A vacuum cup for cartons, sheet metal and textured mouldings needs a sealing ring at its mouth. Heights count up from the plane where the free ring touches the work.

- Above it is a bellows in polyurethane rubber of 60 Shore A, ending in a flat ring 37 to 45.5 mm across at 11 mm height. The joint must be airtight, without a clamp, and carry 120 N.
- The bellows' lowest fold, 65.5 mm across, has its crest 21 mm above the plane when free.
- At 60 kPa below atmosphere the ring must hold 120 N, so it has to seal well outside a 50 mm circle.
- Pressed flat, it may be 81 mm across at most, so that leaning neighbours don't touch.
- It should add at least 5 mm to the cup's stroke by flattening.
- Surroundings: abrasive board dust, traces of oil, 10 to 40 °C.
- Quantity: 10,000 a year.

Rough board needs a soft edge, and the bellows needs a partner it can cure to. Polyurethane rubber at 30 Shore A gives both. I transfer mould the ring and take it out just short of full cure, so the bellows can be moulded onto its flat top. That ring has 551 mm², so even the whole 120 N pulls at only 0.22 N/mm².

The ring is 77.5 mm across, well outside the 50 mm circle. Its underside is a 21 degree cone, 7.6 mm deep at the throat, which covers the 5 mm of stroke. Flattened, it spreads to about 80 mm.

The rim is blunt and 3 mm high, and the section grows to about 3.7 mm at the root, where it bends. The mould parts at the top of the rim, so no flash line crosses the sealing face. A 2.5 mm radius leads the cone into the throat. Eight low radial ribs stand on the back.

The part in build123d (millimetres):

```python
"""Lip."""

from math import radians, tan
from build123d import *

LIP_D = 77.5
THROAT_D = 37
WAIST_D = 45.5
RIM_T = 3
RIM_LAND = 0.5
LIP_ANGLE = 21  # of the sealing cone
MOUTH_R = 2.5
LIP_ROOT_H = 10  # where its back blends into the lower waist
LIP_H = 11  # up to the flat ring on which the two grades cure together
RIBS = 8
RIB_INNER_D = 59
RIB_OUTER_D = 71
RIB_R = 0.8
RIB_H = 0.35
WAIST_R = 1


def slope(angle):
    return tan(radians(angle))


def half_section(*corners):
    """A closed outline in the XZ plane through corners (r, z), or (r, z, radius) where one is rounded."""
    with BuildSketch() as section:
        Polygon(*[c[:2] for c in corners], align=None)
        for r, z, radius in (c for c in corners if len(c) == 3):
            fillet(section.vertices().sort_by_distance((r, z))[0], radius)
    return Plane.XZ * section.face()


def lip_rib():
    """One round-ended rib, sunk into the back of the lip along +X."""
    rim, root = Vector(LIP_D / 2, 0, RIM_T), Vector(WAIST_D / 2, 0, LIP_ROOT_H)
    down = (rim - root).normalized()
    middle = root + down * ((RIB_INNER_D + RIB_OUTER_D) / 4 - root.X) / down.X
    back = Plane(middle, x_dir=down, z_dir=down.cross(Vector(0, 1, 0))).offset(RIB_H - RIB_R)
    with BuildPart() as rib:
        with BuildSketch(back):
            SlotCenterToCenter((RIB_OUTER_D - RIB_INNER_D) / 2 / down.X, 2 * RIB_R)
            split(bisect_by=Plane.XZ)
        revolve(axis=Axis(back.origin, down))
    return rib.part


def lip_section():
    rim, waist, throat = LIP_D / 2, WAIST_D / 2, THROAT_D / 2
    return half_section(
        (rim - RIM_LAND, 0),
        (rim, 0),
        (rim, RIM_T),
        (waist, LIP_ROOT_H, WAIST_R),
        (waist, LIP_H),
        (throat, LIP_H),
        (throat, (rim - RIM_LAND - throat) * slope(LIP_ANGLE), MOUTH_R),
    )


rib = lip_rib()
with BuildPart() as lip:
    revolve(lip_section(), Axis.Z)
    with PolarLocations(0, RIBS):
        add(rib)

result = lip.part
```
